Five 18650 cells lie side by side in a mower's battery, every second one turned round. Each link joins two neighbours in series. Datum: midway between the two cell axes, in the plane of the cell ends, mm.

- Cell pitch 19.5, diameter 18.4. The link joins a plus cap, 6.6 in diameter, to a flat minus end in the same plane. Round the plus cap the rim of the can is minus too. It lies 1.2 below the cap, under a glued insulating ring, 18 × 8 × 0.25.
- Current 7.5 A, with at most 0.2 W of heat in the link.
- A thin measuring wire is soldered to it. It must be within reach from above the cells, and the joint must lie away from their ends.
- A rib of the case comes up to 5 below the axes. There is 3.5 of room in front of the cell ends, but only 1.5 behind the battery's plug, which one of the links passes.
- Dry, closed case.
- Lowest cost that meets the above; 120,000 a year.

Pure nickel conducts better, but the heat limit does not call for it. Steel strip that comes nickel-plated is cheaper and spot-welds well to the cells.

At 7 × 0.2 mm the section is 1.4 mm². Over the 19.5 mm between the welds that makes about 1.8 mΩ, and 7.5 A heats it with 0.1 W, half of what is allowed.

The strap is 26.5 mm long, so it runs 3.5 mm past each cell axis and covers the plus cap. Its lower edge stays 1.5 mm above the case's rib. Beside the plus cap it crosses the can's rim, 0.95 mm clear of the insulating ring. The ring must be on before the link is welded: a strap bent onto the bare rim would short the cell.

A tail 4 mm wide rises from the middle to 11.5 mm above the axes, 2.3 mm over the cells. The wire is soldered there, and the narrow tail keeps most of the heat from the cells.

One stroke blanks the whole outline. The cut edges are bare steel, which the dry case permits.

CAD program (CadQuery, mm):

```python
"""Cell link, drawn lying flat: y points up from the cell axes, z away from the cell ends."""

import cadquery as cq

CELL_PITCH = 19.5
STRAP_T = 0.2
TAIL_TOP = 11.5

link = (
    cq.Workplane("XY")
    .rect(CELL_PITCH + 7, 7)
    .extrude(STRAP_T)
    .moveTo(0, TAIL_TOP / 2)
    .rect(4, TAIL_TOP)  # with a tail for the tap's wire
    .extrude(STRAP_T)
    .edges("|Z")
    .fillet(1)
)

result = link
```
